On the right of a small robot this frame hangs the sprung swing arm of a drive wheel in the chassis. From the robot's middle (out), the wheel axle (ahead or behind) and the floor (up), in mm: four chassis posts end 24 up at 93 out/45 ahead, 120/65 ahead, 130/86 behind and 105/86 behind; the arm, its pivot boss from 102.8 to 133.7 out and its gear case from 127 to 144, swings on a 5 mm pin 66 behind and 22 up, stopped at rest by its horn (127 to 133.7 out, back face 70 behind, top 69 up, up to 46 N) and after 26° by its tail, 112 to 126 out; a spring fitted 110.5 long pulls the horn forward with 11 N from 130.5 out, 58.5 behind, 65 up. The 71.3 x 16 wheel at 117.5 out, axle 35 up, flange at 108 out, must slide 13 inboard when hanging, the 27.7 motor reaches in to 86 out at 52 behind and 42 up, a microswitch screws on at 141 out (36.3 ahead/43 up and 38.2 ahead/33.7 up), the chassis floor's top is 15.5 up and a cover lies 74.5 up; ten a year.

So many seats round a moving arm would need several cast or milled pieces; sintered in PA12 it is one, built with the pivot upright.

It is a box with 2.5 mm walls, open below and outboard, so the arm goes in from underneath. Two lugs 4.5 mm thick stand 31.5 mm apart and leave the arm 0.3 mm a side. Their bores are reamed in line to 5.05 mm.

A block behind the horn is the upper stop, backed by columns and a beam at the rear wall. A face sloped for 26 degrees stops the tail. The front spring eye hangs under the roof on ribs.

The inner wall is cut away for the motor. Beside the wheel it bulges to 93.5 mm out, which gives the flange 14.5 mm to slide off. The roof's underside at 71.5 mm would clear the tyre by only 0.85 mm, so it has a 22 x 30 mm window there. Four ears 3.5 mm thick stand on the posts.

The part in FreeCAD (millimetres):

```python
"""Right housing."""

import math
import FreeCAD as App
import Part
from FreeCAD import Vector

SIDES = (1, -1)
REAMED = 0.05  # running play in a reamed hole
CASE_SCREW_CLEAR = 3.2
BOARD_SCREW_PILOT = 1.7
WALL = 2.5
FLOOR_Z = 13
FLOOR_TOP = FLOOR_Z + WALL
TRACK = 235
WHEEL_D = 70
WHEEL_WAY = (93.5, (-36, 38), 42)  # room in which a hanging wheel slides off its shaft, so that it comes out below
OUTPUT_AXLE = (0, WHEEL_D / 2)
CASE_X = 127
PIVOT, PIVOT_D, PIVOT_BOSS, DROP = (66, 22), 5, 10, 26
HOUSING_X, HOUSING_Y, ROOF_Z, MOTOR_WAY_TOP = (100, 141), (-58, 75.5), 71.5, 58
TYRE_WINDOW = (22, 30)  # in the roof: room for the stretched tyre as the wheel rises under load
LUGS = ((98, 102.5), (134, 138.5))
HORN, HORN_TOP, TAIL_X = (62, 70), 69, (112, 126)
SPRING_X, SPRING_Z = 130.5, 65
EYE = 3.5
SPRING_Y = HOUSING_Y[0] + WALL + EYE
MODULE_EARS, EAR_Z, EAR_THICK = ((93, -45), (120, -65), (130, 86), (105, 86)), 24, 3.5
CAM_R = 97
SWITCH_AT = 12
SWITCH_WIDE = 6.4
SWITCH_HOLES = 9.5
SWITCH_TIP = (5.5, -7.4)
SWITCH_X, SWITCH_BRACKET = HOUSING_X[1] + SWITCH_WIDE / 2, 7


def sin(angle):
    return math.sin(math.radians(angle))


def cos(angle):
    return math.cos(math.radians(angle))


def onward(point, length, angle):
    return point[0] + length * cos(angle), point[1] + length * sin(angle)


SWITCH = App.Placement(Vector(SWITCH_X, *PIVOT), App.Rotation(Vector(1, 0, 0), 90 - SWITCH_AT))
SWITCH_SCREWS = []
for s in SIDES:
    screw = SWITCH.multVec(Vector(0, s * SWITCH_HOLES / 2 - SWITCH_TIP[0], CAM_R - SWITCH_TIP[1]))
    SWITCH_SCREWS.append((screw.y, screw.z))


def block(x, y, z):
    """A box; a single number is a width about 0."""
    spans = [span if isinstance(span, tuple) else (-span / 2, span / 2) for span in (x, y, z)]
    return Part.makeBox(*(abs(span[1] - span[0]) for span in spans), Vector(*(min(span) for span in spans)))


def rod(d, span, at=(0, 0), along="z"):
    """A round boss or hole along x or z, at a point given on the other two axes."""
    length = span[1] - span[0]
    if along == "x":
        return Part.makeCylinder(d / 2, length, Vector(span[0], *at), Vector(1, 0, 0))
    return Part.makeCylinder(d / 2, length, Vector(*at, span[0]))


def prism(points, direction):
    return Part.Face(Part.makePolygon(points + points[:1])).extrude(direction)


def roof_window(width, height, radius, at):
    x, y = at
    window = block((x - width / 2, x + width / 2), (y - height / 2, y + height / 2), (ROOF_Z, ROOF_Z + WALL))
    return window.makeFillet(radius, [e for e in window.Edges if e.BoundBox.ZLength > WALL / 2])


def spring_eye(y):
    """A tab with the hole that a hook of the tension spring hangs in."""
    eye = block(2, (-EYE, 0), 8).fuse(block(2, (0, 3), 4.4)).removeSplitter()
    eye = eye.cut(rod(1.6, (-1, 1), along="x"))
    return eye.translated(Vector(SPRING_X, y, SPRING_Z))


def ear(x, y, turn):
    tab = rod(9, (0, EAR_THICK)).fuse(block((0, 8), 9, (0, EAR_THICK))).removeSplitter()
    tab = tab.cut(rod(CASE_SCREW_CLEAR, (0, EAR_THICK)))
    place = App.Placement(Vector(x, y, EAR_Z), App.Rotation(Vector(0, 0, 1), turn))
    return tab.transformed(place.toMatrix())


def make_left_housing():
    (inner, outer), (front, back) = HOUSING_X, HOUSING_Y
    tail_top = onward(PIVOT, 2.5, DROP + 90)
    corners = [(inner, front), (outer, front), (outer, back - 9.5), (outer - 4, back), (inner, back)]
    housing = prism([Vector(x, y, FLOOR_TOP) for x, y in corners], Vector(0, 0, ROOF_Z + WALL - FLOOR_TOP))
    housing = housing.cut(block((inner + WALL, outer), (front + WALL, back - WALL), (FLOOR_TOP, ROOF_Z)))

    # Blister that a hanging wheel slides into, way of the motor, and the two lugs of the pivot
    way_x, (way_y, _), way_top = WHEEL_WAY
    housing = housing.fuse(block((way_x - WALL, inner), (way_y - WALL, 27), (FLOOR_TOP, way_top + WALL))).removeSplitter()
    housing = housing.cut(block((way_x, inner + WALL), (way_y, 30), (FLOOR_TOP, way_top)))
    corners = [(27, 0), (PIVOT[0] - 6, 0), (PIVOT[0] - 6, 27.5), (68, 27.5), (68, MOTOR_WAY_TOP), (27, MOTOR_WAY_TOP)]
    motor_way = prism([Vector(inner, y, z) for y, z in corners], Vector(WALL, 0, 0))
    motor_way = motor_way.makeFillet(3, [e for e in motor_way.Edges if e.BoundBox.XLength > WALL / 2])
    housing = housing.cut(motor_way)
    for lug in LUGS:
        housing = housing.fuse([
            rod(PIVOT_BOSS + 1, lug, PIVOT, "x"),
            block(lug, (PIVOT[0], back - WALL + 1), (PIVOT[1] - 5.5, PIVOT[1] + 5.5)),
        ]).removeSplitter()
    housing = housing.cut(rod(PIVOT_D + REAMED, (inner - 5, outer), PIVOT, "x"))

    # Upper stop for the horn, a column behind each lug with a beam between, spring eye with its ribs, and switch bracket
    additions = [block((CASE_X - 1, LUGS[1][0 + 1]) if False else (CASE_X - 1, LUGS[1][0]), (HORN[1], back - WALL), (HORN_TOP - 11, ROOF_Z))]
    for column in ((inner, TAIL_X[0] - 2), (CASE_X, outer - 4)):
        additions.append(block(column, (back - WALL, back + 5), (FLOOR_TOP, HORN_TOP - 3)))
    additions += [
        block((inner, outer - 4), (back - WALL, back + 5), (HORN_TOP - 13, HORN_TOP - 3)),
        block((inner, inner + 6), (WHEEL_D / 4, back), (MOTOR_WAY_TOP, ROOF_Z)),
        spring_eye(SPRING_Y),
        block((CASE_X - 3, outer), (front + WALL, SPRING_Y - 1), (SPRING_Z + 2, ROOF_Z)),
        block((outer - 4, outer), (front + WALL, back - 10), (SPRING_Z + 1, ROOF_Z)),
        block((outer - SWITCH_BRACKET, outer), (front + WALL, SWITCH_SCREWS[0][0] + 2.4), (SWITCH_SCREWS[1][1] - 4, SWITCH_SCREWS[0][1] + 4)),
    ]
    for addition in additions:
        housing = housing.fuse(addition).removeSplitter()
    for screw in SWITCH_SCREWS:
        housing = housing.cut(rod(BOARD_SCREW_PILOT, (outer - SWITCH_BRACKET, outer), screw, "x"))

    # Four ears, the rear two behind the lugs, and windows over the spring and the tyre
    for (x, y), turn in zip(MODULE_EARS, (0, 90, -90, -90)):
        housing = housing.fuse(ear(x, y, turn)).removeSplitter()
    housing = housing.cut(roof_window(10, 112, 3, (SPRING_X - 1.5, 4)))
    housing = housing.cut(roof_window(*TYRE_WINDOW, 3, (TRACK / 2, OUTPUT_AXLE[0])))

    # Lower stop for the tail
    housing = housing.fuse(block((TAIL_X[0] - 1, LUGS[1][0]), (back - WALL, back + 3), (PIVOT[1], PIVOT[1] + 24))).removeSplitter()
    corners = [tail_top, onward(tail_top, 18, DROP), (back + 6, 0), (PIVOT[0], 0)]
    housing = housing.cut(prism([Vector(TAIL_X[0] - 1, y, z) for y, z in corners], Vector(TAIL_X[1] - TAIL_X[0] + 2, 0, 0)))
    return housing.removeSplitter()


part = make_left_housing()

result = part.mirror(Vector(0, 0, 0), Vector(1, 0, 0))
Part.show(result)
```
